A robot's camera head turns on a small upright spindle. When someone pushes the head, this part must take the tilt before the spindle's bearings do.

- Below: a flat aluminium box top with a 17 mm hole, and flush screw heads 16 mm from the axis.
- Above: a turning aluminium plate, 70 x 52 mm, its underside 0.6 mm over the box.
- Through the middle: the spindle's collar, 14.5 mm in diameter.
- A magnet in the plate works a Hall switch under the box, both 21 mm from the axis.
- Push: 50 N, 130 mm above the box. The spindle's two bearings are only 5 mm apart.
- Motion: 160° each way at 60°/s, outdoors, without grease.
- 40 a year.

The push makes 6.5 N m. Bearings 5 mm apart would see 1,300 N from it. A ring that props the plate at a radius of 25 mm sees 260 N, so I make it as large as the 52 mm plate covers: 50 mm.

It must slide dry on aluminium and not disturb the magnet, which suits acetal. A plain ring cut by laser from 0.5 mm sheet does the job.

In the 0.6 mm gap the ring alone would leave 0.1 mm, which is too much. The plate would lean 0.1 mm in 25 mm before it touched the ring, and that is 0.02 mm over the bearings' 5 mm. The normal play of these 6801 bearings is 0.018 mm at most, so they would take the push first. I therefore lay a 0.1 mm shim of polyester film under the ring, cut to the same outline, which fills the gap. It is a loose piece of its own, so the model below shows the ring alone. The film's thickness is chosen at assembly so that the plate just rests on the acetal and still turns easily. The 15 mm bore centres it on the collar with 0.25 mm of play a side.

CAD program (build123d, mm):

```python
"""Pan washer. The pan plate leans on it when the head is pushed. The film shim under it, which fills the gap, is left out."""

from build123d import *

PAN_WASHER = (50, 15, 0.5)
CUT = Mode.SUBTRACT


def discs(d, points=((0, 0),), bore=0):
    with BuildSketch() as sketch:
        with Locations(*points):
            Circle(d / 2)
            if bore:
                Circle(bore / 2, mode=CUT)
    return sketch.sketch


def pad(sketch, start, end, plane=Plane.XY, mode=Mode.ADD):
    """Extrudes a sketch between two levels of a plane."""
    extrude(plane.offset(min(start, end)) * sketch, amount=abs(end - start), dir=plane.z_dir, mode=mode)


outside, bore, thick = PAN_WASHER
with BuildPart() as part:
    pad(discs(outside, bore=bore), 0, thick)

result = part.part
```
